- Covers the spinning lidar on a robot vacuum, and reports by a small downward movement that the robot is wedging itself under furniture.
- Datum: lidar axis; heights from the deck's underside. The robot's front is -y.
- Deck: 2 mm thick, hole of 40.65 mm radius. Lid top at 6.5.
- Four bosses hang from the deck at (±31, ±33), 5.8 mm at the root, 5.6 mm at the end.
- Stops on two of them: 3.2 below the deck.
- Springs push up at (-31, -33) and (31, 33), 2.7 N together at rest. A switch lever waits under (-43, 0).
- Spinning hood: 33.5 mm radius, top at 18.
- Laser and lens look out at height 9.2, all round; hide as little as possible.
- Top no higher than 22.
- Side push: up to 34 N.
- 60,000 a year.

The view decides the shape: a roof above the beam, a ring in the deck's hole, and only four posts between. The open slit is 9.5 mm high, from 5.5 to 15. Each post is 4 mm wide at about 38 mm radius, so the four hide some 24° in all.

Under 34 N from the side, a quarter on each post bends it with 8.5 × 9.5 / 2 = 40 N mm. At 4 × 1.8 mm that gives about 19 MPa, which ABS stands.

Four ears below the deck slide on the bosses. Their holes are 6.1 mm, so the cap moves freely but cannot turn. The ears meet the deck at the top and the stops after 1.4 mm. The roof's underside is 2.2 mm above the hood, so 0.8 mm remains when the cap is pressed down. A fifth lug works the switch.

It is injection moulded. The core rises between the posts and forms the slit without slides.

The part in build123d (millimetres):

```python
"""Turret cap. The lidar's axis is z; heights count from the ground, so the deck's underside is at DECK_Z."""

import math
from build123d import *

DRAFT = 0.6
CORNER_R = 1  # inside corners between walls
BOSS = {2: 4.6, 2.5: 5.6, 3: 6.4}
DECK_Z = 75.5
HEIGHT = 97.5
CAP_R, CAP_TOP_R, CAP_BEVEL_Z, CAP_RIM_Z = 38.3, 35, 92.5, 90.5
CAP_RING = (38.8, 40.4)
CAP_RING_Z = 81
CAP_POST_W = 4
LIDAR_SCREWS = [(x, y) for x in (-31, 31) for y in (-33, 33)]
CAP_SWITCH_AT = (-43, 0)


def around(angle, r, centre=(0, 0)):
    """The point r from centre, angle counted from +x."""
    return centre[0] + r * math.cos(math.radians(angle)), centre[1] + r * math.sin(math.radians(angle))


def rects(points, w, h, r=0, turn=0):
    with BuildSketch() as outline:
        with Locations(*[Location((*p[:2], 0), p[2] if len(p) > 2 else turn) for p in points]):
            RectangleRounded(w, h, r) if r else Rectangle(w, h)
    return outline.sketch


def discs(d, *points):
    with BuildSketch() as outline:
        with Locations(*(points or [(0, 0)])):
            Circle(d / 2)
    return outline.sketch


def edges_at(edges, z):
    return edges.filter_by_position(Axis.Z, z - 0.01, z + 0.01)


def prism(outline, z0, z1, draft=None, r=0):
    """The outline drawn from z0 to z1 and narrowing on the way; steps up to 3 high stay square. r rounds the edges at z1."""
    draft, solids = (DRAFT if abs(z1 - z0) > 3.001 else 0) if draft is None else draft, []
    for face in outline.faces():
        solid = Solid.extrude(face.moved(Location((0, 0, z0))), (0, 0, z1 - z0))
        sides = [f for f in solid.faces() if abs(f.normal_at().Z) < 0.01]
        solids.append(solid.draft(sides, Plane((0, 0, z0), z_dir=(0, 0, z1 - z0)), draft) if draft else solid)
    return [solid.fillet(r, edges_at(solid.edges(), z1)) if r else solid for solid in solids]


def pad(outline, z0, z1, draft=None, on=Plane.XY, mode=Mode.ADD, r=0):
    add([solid.moved(on.location) for solid in prism(outline, z0, z1, draft, r)], mode=mode)


def pocket(outline, z0, z1, draft=None, on=Plane.XY, r=0):
    """Its mouth is at z0, its floor at z1."""
    pad(outline, z0, z1, draft, on, Mode.SUBTRACT, r)


def holes(points, d, z0, z1, on=Plane.XY):
    pocket(discs(d, *points), z0, z1, 0, on)


def spun(profile, arc=360, start=0):
    """The profile (r, z) turned about z."""
    return Solid.revolve(Face(Wire.make_polygon([(*around(start, r), z) for r, z in profile])), arc, Axis.Z)


def turned(profile, points=((0, 0),), mode=Mode.ADD, on=Plane.XY):
    solid = spun(profile)
    add([solid.moved(on.location * Location((*p, 0))) for p in points], mode=mode)


inner, outer = CAP_RING
with BuildPart() as cap:
    turned([(0, HEIGHT), (CAP_TOP_R - 0.8, HEIGHT), (CAP_TOP_R + 0.4, HEIGHT - 0.6), (CAP_R - 0.1, CAP_BEVEL_Z), (CAP_R, CAP_RIM_Z), (CAP_R - 1.8, CAP_RIM_Z), (CAP_R - 1.9, CAP_BEVEL_Z - 0.3), (CAP_TOP_R - 0.8, HEIGHT - 1.8), (0, HEIGHT - 1.8)])
    fillet(edges_at(cap.edges(), HEIGHT - 1.8).filter_by(GeomType.CIRCLE), CORNER_R)
    turned([(inner, CAP_RING_Z), (outer - 0.1, CAP_RING_Z), (outer, DECK_Z), (outer, DECK_Z - 1.8), (inner + 0.1, DECK_Z - 1.8)])
    post = [(CAP_R - 1.8, CAP_RIM_Z), (CAP_R, CAP_RIM_Z), (inner + 0.4, CAP_RING_Z), (inner + 0.4, CAP_RING_Z - 2), (CAP_R - 1.3, CAP_RING_Z - 2)]
    blades = prism(rects([(*around(a, CAP_R), a) for a in range(45, 360, 90)], 8, CAP_POST_W), CAP_RIM_Z, CAP_RING_Z - 2, 1)
    add([blade.intersect(spun(post)).solid() for blade in blades])
    pad(discs(10.5, *LIDAR_SCREWS) + rects([CAP_SWITCH_AT], 10, 9, 2) - discs(2 * outer - 1), DECK_Z - 1.8, DECK_Z)  # ears slide on the shell's bosses
    holes(LIDAR_SCREWS, BOSS[2.5] + 0.5, DECK_Z - 1.8, DECK_Z)

result = cap.part
```
